- Heights in mm from the shaft's shoulder, positive toward the propeller.
- The part joins shaft, steel ring and magnets into the rotor of a tiny outrunner motor.
- Shaft: a 2.02 seat from 0 to 1.6.
- Ring: bore 12.60, outside 13.8, its end at 0.5; it must run true to the shaft.
- Magnets: twelve, 2.6 wide and 0.6 thick, inside the ring, with ends at -0.1. They need even spacing.
- The coils stand still inside, reach up to 0.45 and need cooling air.
- A 4.4 propeller hub presses on the outer side with up to 1.1 N; it may sit anywhere up to 2.
- Torque 6.7 mN m; up to 84,000 rpm.
- We need 80,000 a year.

At 84,000 rpm ring and shaft must share one axis, so the spigot for the ring and the bore for the shaft are cut in one chucking, from 7075-T6 bar. Aluminium keeps the rotor light.

The bore is 2.00 mm, a 0.02 mm press on the shaft. The spigot is 12.62 mm, the same press in the ring, with a lead-in cone.

The disc is 0.9 mm thick and starts at 0.8 mm, which clears the coils by 0.35 mm. Three curved vents, 2.6 mm wide, let air through it and leave spokes of 1.5 mm. A 4 mm hub runs down to the shaft's shoulder, so the bore is 1.7 mm long.

The spigot's end is milled into a comb of twelve gaps, each 2.63 mm wide. They space the magnets without a jig and stop them at the right height.

CAD program (CadQuery, mm):

```python
"""Rotor bell. The shaft's shoulder, the brief's zero, lies at z = 7 here; +z points toward the propeller."""

import math
import cadquery as cq

LEAD_IN, LEAD_STEP = 0.3, 0.1  # length and rise of the cone that starts each press
FLUX_D = 13.8
FLUX_BORE = 12.6
FLUX_TO = 7.5
FLUX_PRESS = 0.02
POLES = 12
MAGNET_W = 2.6
COMB_AT, COMB_GAP = 6.3, MAGNET_W + 0.03  # teeth on the bell's spigot space the magnets
SPIGOT_AT, SPIGOT_BORE, BELL_FLOOR, BELL_TOP, BELL_HUB_D = 6.9, 11.6, 7.8, 8.7, 4
VENT_AT, VENT_W, VENT_ARC = 3.9, 2.6, 56
BELL_BORE = 2
FLANGE_TO = 7


def turned(profile):
    """A solid of revolution about z from (radius, z) points."""
    return cq.Workplane("XZ").polyline(profile).close().revolve(360, (0, 0, 0), (0, 1, 0))


def make_vent():
    """An arc-shaped slot with round ends, centred on +x."""
    inner, outer = VENT_AT - VENT_W / 2, VENT_AT + VENT_W / 2
    c, s = math.cos(math.radians(VENT_ARC / 2)), math.sin(math.radians(VENT_ARC / 2))
    return (
        cq.Workplane("XY", origin=(0, 0, BELL_FLOOR))
        .moveTo(outer * c, -outer * s)
        .threePointArc((outer, 0), (outer * c, outer * s))
        .tangentArcPoint((inner * c, inner * s), relative=False)
        .threePointArc((inner, 0), (inner * c, -inner * s))
        .tangentArcPoint((outer * c, -outer * s), relative=False)
        .close()
        .extrude(BELL_TOP - BELL_FLOOR)
    )


def make_bell():
    spigot, bore = (FLUX_BORE + FLUX_PRESS) / 2, BELL_BORE / 2
    bell = turned([
        (bore, FLANGE_TO + 1.5 * LEAD_STEP),
        (bore + 1.5 * LEAD_STEP, FLANGE_TO),
        (BELL_HUB_D / 2, FLANGE_TO),
        (BELL_HUB_D / 2, BELL_FLOOR),
        (SPIGOT_BORE / 2, BELL_FLOOR),
        (SPIGOT_BORE / 2, COMB_AT),
        (spigot - LEAD_STEP, COMB_AT),
        (spigot, COMB_AT + LEAD_IN),
        (spigot, FLUX_TO),
        (FLUX_D / 2, FLUX_TO),
        (FLUX_D / 2, BELL_TOP - 0.3),
        (FLUX_D / 2 - 0.3, BELL_TOP),
        (bore, BELL_TOP),
    ])
    # a gap in the comb for each magnet
    gaps = (
        cq.Workplane("XY", origin=(0, 0, COMB_AT))
        .polarArray(spigot - 0.3, 0, 360, POLES)
        .rect(1.4, COMB_GAP)
        .extrude(SPIGOT_AT - COMB_AT)
    )
    bell = bell.cut(gaps)
    vent = make_vent()
    for k in range(3):
        bell = bell.cut(vent.rotate((0, 0, 0), (0, 0, 1), 120 * k))
    return bell


result = make_bell()
```
